Design the see-through body of a reusable rack for 96 pipette tips on a centred 12 x 8 grid at 9 mm; z = 0 is the bench, and tip points reach z = 5.5. A tip carrier stands at z = 78.5, measures 119.6 x 79.1 mm at z = 84.5, narrows 2° a side downward, has sleeves ending at z = 70.5 and may bring 360 N on one row; 2 mm barbs at x = ±12.7 on both long sides project 0.75 mm below z = 85, and fingers pinch it between them. The lid lands at z = 86, turns on 4.8 mm holes in ears at x = ±63 to ±64.5, y = 34, z = 72.5, and latches against 5 N by a flap, y = -43.7 to -44.9, whose 9 mm window ends at z = 74.5; feet must fit 117.3 x 76.8 mm, steam reaches 121 °C, and 500,000 are needed yearly.

Clear PP takes the steam and lets the tips be seen. Injection moulding gives a 1.2 mm tub with 2° of draft.

Panels recessed by 2.5 mm leave hollow corner buttresses, which end as feet 116.5 x 76 mm apart overall. The recess tops become ledges at z = 78.5 for the carrier. Two partitions at x = ±18 mm run between tip columns and tie the long walls. They end at z = 70.3, so the carrier seats first and is propped after 0.2 mm of sag.

Each long wall has a finger notch between two 3 x 2.5 mm windows for the barbs. Chamfers at rim and ledges steer the carrier in.

The hinge pins are 4.5 mm, bored to 2.5 mm to avoid thick plastic, and a 0.6 mm lip on each head's lower side retains the ear. At the front, a 7.5 mm wide tongue enters the flap's window. Its 1 mm barb holds the flap, and a wedge above limits its lift.

The model, in FreeCAD:

```python
"""Base."""

from math import radians, tan

import FreeCAD as App
import Part
from FreeCAD import Vector

PITCH = 9
PLAY = 0.2  # between mouldings
RIB_DRAFT = 0.5
BASE_WALL = 1.2
BASE_L, BASE_W, BASE_R, RIM_Z, BASE_DRAFT = 122.5, 82, 3, 86, 2
FLOOR_Z, FLOOR_R, LEDGE_Z, RECESS = 2, 1.6, 78.5, 2.5
ARCH_L, ARCH_W, ARCH_R, ARCH_LEAN = 102, 62, 5, 5  # recessed panels, wide as between the feet
FRAME_L, FRAME_W, FRAME_H, FRAME_T = 96, 50, 1, 0.8  # stiffening bead under the floor
PARTITION_X, PARTITION_T = 2 * PITCH, 0.7
RIM_LEAD, LEDGE_LEAD, LEAD_ANGLE = 0.6, 0.8, 35  # chamfers that steer a refill in
NOTCH_L, NOTCH_Z, NOTCH_LEAN, NOTCH_R = 18.5, 80, 8, 1.5
WINDOW_X, WINDOW_L, WINDOW_H, WINDOW_TOP = 12.7, 3, 2.5, 85
CATCH_L, CATCH_Z, CATCH_Y, WEDGE_Y, NOSE_T = 7.5, 74.5, -48, -46, 0.6
TONGUE_T, TONGUE_BARB, TONGUE_HOLD = 1.5, 1, 60  # the catch's spring tongue
WEDGE_Z = LEDGE_Z - BASE_WALL
PIN_Y, PIN_Z, PIN_D, PIN_BORE, PIN_L, BOSS_D = 34, 72.5, 4.5, 2.5, 2.1, 6.5
HEAD_L, HEAD_LIP, HEAD_LAND = 1.4, 0.6, 0.5  # the pin's head hangs over the ear on its lower side
SKIRT_H = 8
DECK_Z = LEDGE_Z + SKIRT_H
SLEEVE_H = 16
BARB_RAMP = 30
LID_L = 128.5
LID_W = 88
EAR_T = 1.5
WEB_T, WEB_L = 0.3, 1.5  # living hinge
FOLD_Y = -(LID_W + WEB_L) / 2


def slope(angle):
    return tan(radians(angle))


def base_half(size, z):
    """Half the base's length or width at height z."""
    return size / 2 - (RIM_Z - z) * slope(BASE_DRAFT)


BOSS_X = LID_L / 2 - EAR_T
PANEL_Y = RECESS - base_half(BASE_W, CATCH_Z)


def rounded_rectangle(length, width, radius, z):
    """A wire at height z, centred on the z axis."""
    x, y, up = length / 2 - radius, width / 2 - radius, Vector(0, 0, 1)
    return Part.Wire([
        Part.makeLine(Vector(-x, -y - radius, z), Vector(x, -y - radius, z)),
        Part.makeCircle(radius, Vector(x, -y, z), up, 270, 360),
        Part.makeLine(Vector(x + radius, -y, z), Vector(x + radius, y, z)),
        Part.makeCircle(radius, Vector(x, y, z), up, 0, 90),
        Part.makeLine(Vector(x, y + radius, z), Vector(-x, y + radius, z)),
        Part.makeCircle(radius, Vector(-x, y, z), up, 90, 180),
        Part.makeLine(Vector(-x - radius, y, z), Vector(-x - radius, -y, z)),
        Part.makeCircle(radius, Vector(-x, -y, z), up, 180, 270),
    ])


def bar(low, high, z_low, z_high, start, end):
    """A bar along y whose section is a trapezoid, low wide at the bottom and high wide at the top."""
    points = [Vector(-low / 2, start, z_low), Vector(low / 2, start, z_low),
              Vector(high / 2, start, z_high), Vector(-high / 2, start, z_high)]
    return Part.Face(Part.makePolygon(points + points[:1])).extrude(Vector(0, end - start, 0))


def drafted_block(length, width, radius, z_wide, z_narrow, draft, edge):
    """A block with round corners that narrows from z_wide to z_narrow, where its edge is rounded."""
    x, y = length / 2, width / 2
    inward = (z_wide - z_narrow) * slope(draft)
    # a wedge tapers along y, so it is stood up
    block = Part.makeWedge(-x + inward, z_narrow, -y + inward, -y, -x,
                           x - inward, z_wide, y - inward, y, x)
    block = block.rotated(Vector(0, 0, 0), Vector(1, 0, 0), 90)
    block = block.makeFillet(radius, [e for e in block.Edges if e.BoundBox.ZLength > 0.1])
    return block.makeFillet(edge, [e for e in block.Edges if abs(e.CenterOfMass.z - z_narrow) < 0.01])


def tub(inset):
    """The base's outer form, or the room in it: a rim on four buttresses, round a recessed body."""
    length, width, top = BASE_L - 2 * inset, BASE_W - 2 * inset, LEDGE_Z - BASE_WALL + inset
    form = drafted_block(length, width, BASE_R - inset, RIM_Z, inset, BASE_DRAFT, FLOOR_R - inset)
    ends = [(ARCH_W, ARCH_L / 2 - ARCH_R, angle) for angle in (90, -90)]
    for span, start, angle in [(ARCH_L, -BASE_W, 0), *ends]:
        low = span + 2 * inset
        arch = bar(low, low - 2 * (top + 1) * slope(ARCH_LEAN), -1, top, start, BASE_L)
        arch = arch.makeFillet(ARCH_R + inset, [e for e in arch.Edges
                                                if e.BoundBox.YLength > 1 and e.CenterOfMass.z > top - 0.01])
        form = form.cut(arch.rotated(Vector(0, 0, 0), Vector(0, 0, 1), angle))
    body = drafted_block(length - 2 * RECESS, width - 2 * RECESS, RECESS - inset, RIM_Z, FLOOR_Z + inset, BASE_DRAFT, FLOOR_R - inset)
    return form.fuse(body).removeSplitter()


def base_room():
    """The room in the base, with a chamfer at the rim and one at the ledges."""
    room = tub(BASE_WALL)
    for z, inset, radius, lead in ((RIM_Z, BASE_WALL, BASE_R, RIM_LEAD), (LEDGE_Z, BASE_WALL + RECESS, RECESS, LEDGE_LEAD)):
        length, width = (2 * (base_half(size, z) - inset + lead) for size in (BASE_L, BASE_W))
        corner = radius - BASE_WALL + lead
        inward = 2 * lead * slope(LEAD_ANGLE)
        chamfer = Part.makeLoft([
            rounded_rectangle(length, width, corner, z),
            rounded_rectangle(length - 2 * inward, width - 2 * inward, corner - inward, z - 2 * lead),
        ], True, True)
        room = room.fuse(chamfer).removeSplitter()
    return room


def catch():
    """Under the front notch: a spring tongue whose barb keeps the flap folded, and over it a wedge that backs it when the lid is pulled."""
    root, barb, top = PANEL_Y + BASE_WALL, FOLD_Y - WEB_T / 2 - PLAY, CATCH_Z + TONGUE_T
    nose = WEDGE_Z + PLAY / 2
    wedge = [(root, WEDGE_Z), (root, NOTCH_Z), (-base_half(BASE_W, NOTCH_Z), NOTCH_Z), (WEDGE_Y, nose + NOSE_T), (WEDGE_Y, nose)]
    tongue = [(root, CATCH_Z), (root, top), (CATCH_Y, top - PLAY), (CATCH_Y, top - PLAY - NOSE_T),
              (barb - TONGUE_BARB / slope(TONGUE_HOLD), CATCH_Z - TONGUE_BARB), (barb, CATCH_Z)]
    solids = []
    for profile in (wedge, tongue):
        points = [Vector(-CATCH_L / 2, y, z) for y, z in profile]
        solids.append(Part.Face(Part.makePolygon(points + points[:1])).extrude(Vector(CATCH_L, 0, 0)))
    return Part.makeCompound(solids)


def head_outline(x, radius):
    """The slot-shaped outline of a pin's head at x."""
    low = PIN_Z - HEAD_LIP
    left, right = PIN_Y - radius, PIN_Y + radius
    return Part.Wire([
        Part.Arc(Vector(x, left, PIN_Z), Vector(x, PIN_Y, PIN_Z + radius), Vector(x, right, PIN_Z)).toShape(),
        Part.makeLine(Vector(x, right, PIN_Z), Vector(x, right, low)),
        Part.Arc(Vector(x, right, low), Vector(x, PIN_Y, low - radius), Vector(x, left, low)).toShape(),
        Part.makeLine(Vector(x, left, low), Vector(x, left, PIN_Z)),
    ])


def hinge_pins():
    """A hollow pin on a boss at each end. The ear snaps over the head, whose square back keeps it on."""
    depth, out = BOSS_X - base_half(BASE_L, PIN_Z), Vector(1, 0, 0)
    head_x, ramp = BOSS_X + PIN_L, HEAD_L - HEAD_LAND
    land = Part.Face(head_outline(head_x, PIN_D / 2)).extrude(Vector(HEAD_LAND, 0, 0))
    tip = Part.makeLoft([
        head_outline(head_x + HEAD_LAND, PIN_D / 2),
        head_outline(head_x + HEAD_L, PIN_D / 2 - ramp * slope(BARB_RAMP)),
    ], True, True)
    shank = Part.makeCylinder(PIN_D / 2, PIN_L, Vector(BOSS_X, PIN_Y, PIN_Z), out)
    boss = Part.makeCylinder(BOSS_D / 2, depth + BASE_WALL, Vector(BOSS_X - depth - BASE_WALL, PIN_Y, PIN_Z), out)
    bore = Part.makeCylinder(PIN_BORE / 2, depth + PIN_L + HEAD_L, Vector(BOSS_X - depth, PIN_Y, PIN_Z), out)
    pin = shank.fuse([land, tip, boss]).removeSplitter().cut(bore)
    return Part.makeCompound([pin, pin.mirror(Vector(0, 0, 0), out)])


# partitions tie the long walls, and prop the sleeves once the deck has sagged by the play
height = DECK_Z - SLEEVE_H - PLAY - FLOOR_Z
partition = bar(PARTITION_T + 2 * height * slope(RIB_DRAFT), PARTITION_T, FLOOR_Z, FLOOR_Z + height, -BASE_W, BASE_W)
partitions = [partition.translated(Vector(x, 0, 0)) for x in (-PARTITION_X, PARTITION_X)]

base = tub(0).fuse([catch(), hinge_pins()]).removeSplitter()
base = base.cut(base_room().cut(partitions))

frame = Part.Face(rounded_rectangle(FRAME_L, FRAME_W, BASE_R, FLOOR_Z)).extrude(Vector(0, 0, -FRAME_H))
frame = frame.cut(Part.Face(rounded_rectangle(FRAME_L - 2 * FRAME_T, FRAME_W - 2 * FRAME_T, BASE_R - FRAME_T, FLOOR_Z)).extrude(Vector(0, 0, -FRAME_H)))
base = base.fuse(frame).removeSplitter()

# finger notches, and windows for the insert's barbs
notch = bar(NOTCH_L, NOTCH_L + 2 * SKIRT_H * slope(NOTCH_LEAN), NOTCH_Z, NOTCH_Z + SKIRT_H, -BASE_W, BASE_W)
notch = notch.makeFillet(NOTCH_R, [e for e in notch.Edges
                                   if e.BoundBox.YLength > 1 and e.CenterOfMass.z < NOTCH_Z + 0.01])
windows = [Part.makeBox(WINDOW_L, 2 * BASE_W, WINDOW_H, Vector(x - WINDOW_L / 2, -BASE_W, WINDOW_TOP - WINDOW_H))
           for x in (-WINDOW_X, WINDOW_X)]
base = base.cut([notch, *windows]).removeSplitter()
base = base.makeFillet(NOTCH_R, [e for e in base.Edges
                                 if e.CenterOfMass.z > RIM_Z - 0.01 and abs(e.CenterOfMass.x) < WINDOW_X])

result = base
Part.show(result)
```
